A floor jack is lowered by unscrewing a needle valve, and this part keeps the operator from unscrewing it too far. It sits on a 20 mm spot face in the valve block, over an M15 × 1 hole tapped 9.5 mm deep; the spot face is sunk at a slant, so its wall is up to 16 mm high on one side. The valve's 10 mm shank passes through the part, and its M12 × 1 thread begins 11 mm below the spot face when shut and must be stopped after three turns, against about 2 kN if the knob is forced; 400 are made a year, and each must come off with a spanner.

Three turns at 1 mm pitch are 3 mm, so the nose reaches 11 − 3 = 8 mm below the spot face, and the screw's thread runs against its end.

The bore is 10.2 mm, which clears the shank but not the 12 mm thread. The ring where they meet has 31 mm², so 2 kN gives 64 MPa, which 42CrMo4 takes easily.

The screw also rubs on the nose and drags the nut the way that unscrews it. With a friction of 0.15 at a mean radius of 5.55 mm, 2 kN gives 1.7 N·m. If the nut came loose, the valve could be unscrewed too far under load, so the nut is tightened onto the spot face with medium-strength thread locker on clean threads, which a spanner can still break.

The nut is turned from 17 mm hexagon bar. Its corners measure 19.6 mm and just enter the 20 mm spot face, where no socket would fit round them. The hexagon is therefore 22 mm long: even on the deep side 6 mm stands out for an open spanner.

The model, in CadQuery:

```python
"""Release nut. The release screw's thread meets its nose when the valve is fully open."""

import math

import cadquery as cq

RELEASE_PITCH = 1
RETAINER_THREAD, RETAINER_NOSE, RETAINER_AF, RETAINER_L, RETAINER_BORE = 15, 8, 17, 22, 10.2  # the release nut


def turned(*corners):
    """A solid about z, from the corners of its half section as (diameter, z)."""
    return (
        cq.Workplane("XZ")
        .polyline([(d / 2, z) for d, z in corners])
        .close()
        .revolve(360, (0, 0), (0, 1))
    )


across = RETAINER_AF
length = RETAINER_L
thread = RETAINER_THREAD
pitch = RELEASE_PITCH
nose = RETAINER_NOSE
bore = RETAINER_BORE

root = thread - 1.5 * pitch
result = (
    cq.Workplane("XY")
    .polygon(6, across / math.cos(math.radians(30)))
    .extrude(length)
    .union(turned((0, -nose), (root - 0.2, -nose), (thread, 0.8 * pitch - nose), (thread, -2 * pitch), (root, -2 * pitch), (root, 0), (0, 0)))
    .cut(cq.Workplane("XY", origin=(0, 0, -nose)).circle(bore / 2).extrude(nose + length))
)
```
